A rope sheave turns on a fixed axle, and one end of that axle needs an end fixing. It must pull the axle's shoulder, the bearing's split inner ring and a spacer tightly together, and stop the axle from turning or sliding.

Everything is measured from the axle's centre. The axle is 90 mm across here and ends 1 mm inside the housing's face. It has two M10 threads, 28 mm either side, and an M8 grease nipple in the middle that a grease gun must reach. The spacer round it is 100 mm outside and comes flush with the housing's face. The housing has two M10 threads, 72 mm either side, on the same line. Ribs stand on that face 135 mm either side. The bolts are M10 x 20. Eight a year, in carbon dust.

One flat bar across the axle's end can do both jobs. Its two inner bolts pull on the axle while the bar bears on the spacer, so shoulder, bearing ring and spacer are clamped in a row. The axle ends 1 mm short, so the bar reaches the spacer before it can touch the axle. The two outer bolts tie the bar to the housing, and the axle can then neither turn nor slide.

The bar is 180 x 70 mm, well inside the ribs. That leaves 12.5 mm of steel beyond the outer holes. At 10 mm thick it lets an M10 x 20 bolt reach 10 mm into the housing's thread and 9 mm into the axle's. The four bolt holes are 11 mm. A 22 mm hole in the middle lets the grease gun on to the nipple.

It is cut by laser from S355, its edges are broken, and it is painted. It needs no machining.

CAD program (CadQuery, mm):

```python
"""Axle plate. Draws the axle, the bearing and the spacer together, and fixes them to the housing."""

import cadquery as cq

AXLE_PLATE = (180, 70, 10)
AXLE_BOLT_X = 28
COVER_BOLT_X = 72


def flat(length, width, thickness, radius=0, holes=()):
    """A rectangular plate on z = 0, with holes (x, y, diameter)."""
    plate = cq.Workplane("XY").rect(length, width).extrude(thickness)
    if radius:
        plate = plate.edges("|Z").fillet(radius)
    for d in sorted({h[2] for h in holes}):
        points = [h[:2] for h in holes if h[2] == d]
        plate = plate.cut(cq.Workplane("XY").pushPoints(points).circle(d / 2).extrude(thickness))
    return plate


AXLE_BOLTS = [(s * x, 0) for x in (AXLE_BOLT_X, COVER_BOLT_X) for s in (-1, 1)]

result = flat(*AXLE_PLATE, 15, [(0, 0, 22)] + [(x, y, 11) for x, y in AXLE_BOLTS])
```
